A robot's leg hangs on its frame by a drive with two aluminium lugs, one above the other. Your part gives the mounting bolts their thread inside those lugs. Two per leg, six legs, two machines: 24 a year.

Datum: z along the vertical bore that runs through both lugs. The bore is 20 mm, from z = −46 to −1 and from 30 to 64. At its top is a pocket 3 mm deep, 25 × 21.2 with rounded corners, the long side in line with the bolts. Two M10 bolts arrive square to the bore, at z = −14 and 44.

The worst foot load pulls the lower bolt with about 9.7 kN, and tightening with 37 kN. Legs are changed in the field: a fitter must be able to drop the part in from above, find the bolts without looking, and pull it out again by hand. There is free space above the lugs.

Threads cut in the aluminium lugs would wear with every leg change, so the bolts go into a steel bar: a barrel nut that serves both. It is 42CrMo4, because each thread takes 37 kN of tightening.

The barrel is 19.8 mm in the 20 mm bore and reaches through both lugs. Its M10 threads run right across, nearly two diameters long. The foot's 9.7 kN is about a quarter of the preload.

To find the bolts blind, the part must stop at the right height and angle. A 24 mm head, 3 mm thick, lands in the pocket and sets the height. Two flats, 21 mm apart in the 21.2 mm pocket, set the angle. The thread holes are drilled in a jig that grips these same flats.

A stem of 8 mm stands 35 mm above the head for fingers or pliers. The lower end is tapered so that it finds the second lug.

CAD program (FreeCAD, mm):

```python
"""Yaw anchor. Barrel nut through both lugs: two of the drive's bolts go into it. Its head stops it, and the head's flats line its threads up with the bolts."""

import FreeCAD as App
import Part
from FreeCAD import Vector

EDGE = 0.5  # lead-in chamfers
FRAME_Z = 44  # middle of the tubes above the hip axes
ANCHOR_HEAD = 4
ANCHOR_FLATS = 1
ANCHOR_HEAD_T = 3
ANCHOR_LEAD = 1

LUGS = ((30, 64), (-46, -1))  # the gear housing's and the motor housing's
ANCHOR_D = 20
BOLT = 10
BOLT_Z = (FRAME_Z, -14)
STEM_D, STEM_TOP = 8, 99  # the yaw drive's barrel nuts have a stem to turn them by

front = LUGS[0][1]
r, head, low, neck = ANCHOR_D / 2 - 0.1, (ANCHOR_D + ANCHOR_HEAD) / 2, LUGS[1][0], front - ANCHOR_HEAD_T

# A half section (radius, z) with its outside corners chamfered.
anchor_section = [
    (0, low),
    (r - ANCHOR_LEAD, low),
    (r, low + 2 * ANCHOR_LEAD),
    (r, neck),
    (head - EDGE, neck),
    (head, neck + EDGE),
    (head, front - EDGE),
    (head - EDGE, front),
    (STEM_D / 2, front),
    (STEM_D / 2, STEM_TOP - EDGE),
    (STEM_D / 2 - EDGE, STEM_TOP),
    (0, STEM_TOP),
]
points = [Vector(0, y, z) for y, z in anchor_section]
profile = Part.Face(Part.makePolygon(points + points[:1]))
anchor = profile.revolve(Vector(0, 0, 0), Vector(0, 0, 1), 360)

width = ANCHOR_D + ANCHOR_FLATS
flats = Part.makeBox(2 * ANCHOR_D, width, 3 * STEM_TOP, Vector(-ANCHOR_D, -width / 2, -STEM_TOP))
anchor = anchor.common(flats)

bores = [Part.makeCylinder(BOLT / 2, ANCHOR_D, Vector(-ANCHOR_D / 2, 0, z), Vector(1, 0, 0)) for z in BOLT_Z]
anchor = anchor.cut(bores)

result = anchor
Part.show(result)
```
